A toy bird sings by moving its lower beak through 20 degrees, 2.5 times a second, and this part is that beak. From the axis of its 2 mm pivot pin, which spans 5.4 mm between two bosses, the upper beak reaches 16 mm ahead with its underside 1 mm above the axis, but cleared to 2.3 mm above it over the first 3 mm, and a throat wall stands 2.2 mm behind and below; a rod, 2.4 mm thick and central, carries a 1.5 mm pin on its left side, 4.5 mm behind the axis, which moves 0.8 mm up and down about the axis's height and is sprung downward with about 0.5 N; pushed up, it meets a stop 1.2 mm above that height. Nothing pulls the beak open except gravity, children will tug at it, and 100,000 a year are wanted.

The rod can only press down, so the jaw is a rocker: an arm behind the pivot lies under the rod's pin. Pin down shuts the beak; pin up lets it fall open by its own weight. The 1.6 mm stroke on 4.5 mm gives the 20 degrees.

The arm is 1.1 mm thick and lies on the left only, 0.2 mm clear of the rod's face, so the rod passes beside it. The hub is 5 mm wide between the bosses, and its 2.2 mm bore runs loosely on the pin, because the weight has little force to spare against friction.

A tug would swing the jaw far past its working range. A heel below the hub meets the throat wall and takes that load instead of the arm. It has to do so within 5 degrees beyond fully open, for there the arm pushes the rod's pin against its stop (1.2 mm on 4.5 mm is 15 degrees from half open, and fully open is 10). So the heel's lower rear corner stands 1.2 mm behind the axis in the half-open pose drawn: it clears the wall by 0.17 mm when fully open, and meets it about 2 degrees further, with the pin still 0.2 mm short of its stop. A corner only 0.9 mm behind the axis would meet the wall at about 6 degrees, too late to spare the arm.

It is moulded in ABS and parted in its middle plane, with the cavity reaching down to form the arm.

CAD program (CadQuery, mm):

```python
"""Jaw. Its weight opens it; the rod's pin bears on its arm and shuts it."""

import math
import cadquery as cq

PLAY = 0.2  # running clearance of moulded parts
JAW = [(36, 119, 36, 116, 2.2, 3), (39, 119, 39, 115, 2.4, 3), (43, 118.7, 43, 115.6, 2.5, 2.6), (47, 119, 47, 116.6, 2.1, 2.3), (51.5, 119.2, 51.5, 118, 0.6, 2)]
JAW_PIVOT, JAW_ARM, JAW_OPEN, JAW_HALF = (36, 118.5), 4.5, 10, 2.5  # pivot and arm
JAW_PIN, JAW_HEEL = 2, [(-1.2, 0), (-1.2, -4.9), (0.6, -4.6), (2.4, -3.2), (1, 0)]  # the heel stops a jaw that is pulled open, before the rod's pin meets its stop
ROD_T = 2.4
ROD_PIN_D = 1.5


def totals(steps):
    """The running totals of the steps, from 0."""
    run = [0]
    for step in steps:
        run.append(run[-1] + step)
    return run


def even(rows, pitch, sizes=5):
    """Rows at even steps on smooth curves through the given ones, which they never overshoot."""
    steps = [math.sqrt(sum((v - u) ** 2 for u, v in zip(a[:sizes], b[:sizes])) / 2) for a, b in zip(rows, rows[1:])]
    rates = [[(v - u) / h for u, v in zip(a, b)] for a, b, h in zip(rows, rows[1:], steps)]
    slopes = [rates[0], *([2 * p * q / (p + q) if p * q > 0 else 0 for p, q in zip(a, b)] for a, b in zip(rates, rates[1:])), rates[-1]]
    run, out = totals(steps), []
    count = max(2 * round(run[-1] / pitch / 2), 10)
    count += 1 if count in (18, 28) else -1  # through these numbers of sections a loft stays cubic, and doesn't ripple
    for i in range(count + 1):
        at = run[-1] * i / count
        k = min(sum(r <= at for r in run) - 1, len(steps) - 1)
        h = steps[k]
        t = (at - run[k]) / h
        out.append([(1 + 2 * t) * (1 - t) ** 2 * a + t * (1 - t) ** 2 * h * p + t * t * (3 - 2 * t) * b + t * t * (t - 1) * h * q for a, b, p, q in zip(rows[k], rows[k + 1], slopes[k], slopes[k + 1])])
    return out


def oval(a, b, n, count):
    """Points at even steps round an oval of half axes a and b, from +a; n = 2 is an ellipse, more is fuller."""
    fine = []
    for k in range(361):
        t = 2 * math.pi * k / 360
        r = (abs(math.cos(t)) ** n + abs(math.sin(t)) ** n) ** (1 / n)
        fine.append((a * math.cos(t) / r, b * math.sin(t) / r))
    run, points = totals(map(math.dist, fine, fine[1:])), []
    for i in range(count):
        at = run[-1] * i / count
        k = min(sum(r <= at for r in run) - 1, 359)
        t = (at - run[k]) / (run[k + 1] - run[k])
        points.append(tuple(p + (q - p) * t for p, q in zip(fine[k], fine[k + 1])))
    return points


def hoop(points):
    """A smooth closed curve that follows the points."""
    following = zip(points, points[1:] + points[:1], points[2:] + points[:2])
    knots = [cq.Vector(*((p + 4 * q + r) / 6 for p, q, r in zip(a, b, c))) for a, b, c in following]
    edge = cq.Edge.makeSpline(knots, periodic=True, parameters=list(range(len(knots) + 1)))
    return cq.Wire.assembleEdges([edge])


def swell(rows, pitch=2.5, points=32):
    """A smooth solid that swells to both sides of z = 0, between the two lines of its rows. All of it has draft."""
    sections = []
    for ax, ay, bx, by, high, n in even(rows, pitch):
        half = math.dist((ax, ay), (bx, by)) / 2
        lean = min(0.06, 0.3 * half / high)
        ring = [(u * (1 - lean * abs(w) / half), w) for u, w in oval(half, high, n, points)]
        sections.append(hoop([((ax + bx) / 2 + (ax - bx) * u / half / 2, (ay + by) / 2 + (ay - by) * u / half / 2, w) for u, w in ring]))
    return cq.Workplane(obj=cq.Solid.makeLoft(sections))


arm = (-JAW_HALF, -ROD_T / 2 - PLAY)
blade = (
    swell(JAW, pitch=1, points=20)
    .translate((-JAW_PIVOT[0], -JAW_PIVOT[1], 0))
    .rotate((0, 0, 0), (0, 0, 1), -JAW_OPEN)
)
hub = cq.Workplane("XY").circle(JAW_PIN / 2 + 1.1).extrude(JAW_HALF, both=True)
heel = cq.Workplane("XY").workplane(offset=-2).polyline(JAW_HEEL).close().extrude(4)
lever = (
    cq.Workplane("XY")
    .workplane(offset=arm[0])
    .polyline([(0, -1.8), (0, 1.2), (-2, 0.6), (-2.8, -ROD_PIN_D / 2), (-JAW_ARM - 1.2, -ROD_PIN_D / 2), (-JAW_ARM - 1.2, -1.8)])
    .close()
    .extrude(arm[1] - arm[0])
)
bore = cq.Workplane("XY").circle((JAW_PIN + PLAY) / 2).extrude(5, both=True)

result = blade.union(hub).union(heel).union(lever).cut(bore)
```
